- 200 a year, for the lift of a wafer robot.
- Steadies the free upper end of an upright 12 mm ball screw, 285 mm long, that turns at 3,000 rpm. The lower end takes all axial force.
- Datum: the screw's axis, with z = 0 at its upper shoulder.
- Bearing: 22 mm outside, 7 mm wide, from z = 0 to 7, held on the screw by a clip above it.
- The screw may warm by 20 °C and grow upwards.
- Wall: a machined strip, 38 mm wide, at x = 38.5 mm, with two M3 threads at y = ±12, z = -8.
- The carriage rises to z = -23 around the screw.
- The robot's turning column, 88 mm across, passes on the side away from the wall; its surface comes to x = -18 mm and, at the very top of the lift, its screw heads to x = -15.8 mm.
- Radial load only, and light.

Heat is what shapes this one: 285 mm of steel grows 285 x 0.000012 x 20 = 0.07 mm. If the bearing were trapped, that growth would load the screw. The 22 mm seat therefore goes straight through the 8 mm plate with no lip, and the outer ring can slide.

With a light radial load, an 8 mm arm and two M3 screws are enough. I mill the block from 6061 bar, 36 mm wide. The arm ends 14 mm beyond the screw's axis, leaving 3 mm of metal round the bore and 4 mm of air to the turning column, or 1.8 mm to its screw heads.

The foot is 8 mm thick and hangs down 23 mm from the arm's top face, to z = -15. It reaches the wall's threads and stays 8 mm clear of the raised carriage. Its 3.4 mm holes leave a little play, so the block can settle to the screw before it is tightened.

CAD program (CadQuery, mm):

```python
"""Tail block. The origin is on the screw's axis at the arm's top face, 8 mm above the brief's z = 0."""

import cadquery as cq


def both_sides(points):
    return [(x, side * y) for x, y in points for side in (1, -1)]


CLEARANCE = {2: 2.4, 2.5: 2.9, 3: 3.4, 4: 4.5, 5: 5.5, 6: 6.6}
LEAD_IN = 0.3
DEPTH = 214
WEB = 7
SCREW_X = 62
SCREW_Z = 45
SCREW_L = 285
B608 = (8, 22, 7)
STRIP_DEEP = 0.5
STRIP_X = DEPTH / 2 - WEB + STRIP_DEEP
BRACKET_W, BRACKET_FOOT, BRACKET_REACH = 36, 8, STRIP_X - SCREW_X
TAIL_BOLTS = both_sides([(322, 12)])
TAIL_T, TAIL_TALL, TAIL_NOSE = 8, 23, 14
TAIL_Z = SCREW_Z + SCREW_L + TAIL_T


arm = cq.Workplane("XY", origin=(-TAIL_NOSE, 0, -TAIL_T)).box(
    BRACKET_REACH + TAIL_NOSE, BRACKET_W, TAIL_T, centered=(False, True, False)
)
foot = cq.Workplane("XY", origin=(BRACKET_REACH - BRACKET_FOOT, 0, -TAIL_TALL)).box(
    BRACKET_FOOT, BRACKET_W, TAIL_TALL, centered=(False, True, False)
)
bolts = (
    cq.Workplane("YZ", origin=(BRACKET_REACH, 0, 0))
    .pushPoints([(y, z - TAIL_Z) for z, y in TAIL_BOLTS])
    .circle(CLEARANCE[3] / 2)
    .extrude(-BRACKET_FOOT)
)

block = (
    arm.union(foot)
    .faces(">Z")
    .workplane(origin=(0, 0, 0))
    .hole(B608[1], TAIL_T)
    .faces(">Z")
    .edges("%CIRCLE")
    .chamfer(LEAD_IN)
    .cut(bolts)
)

result = block
```
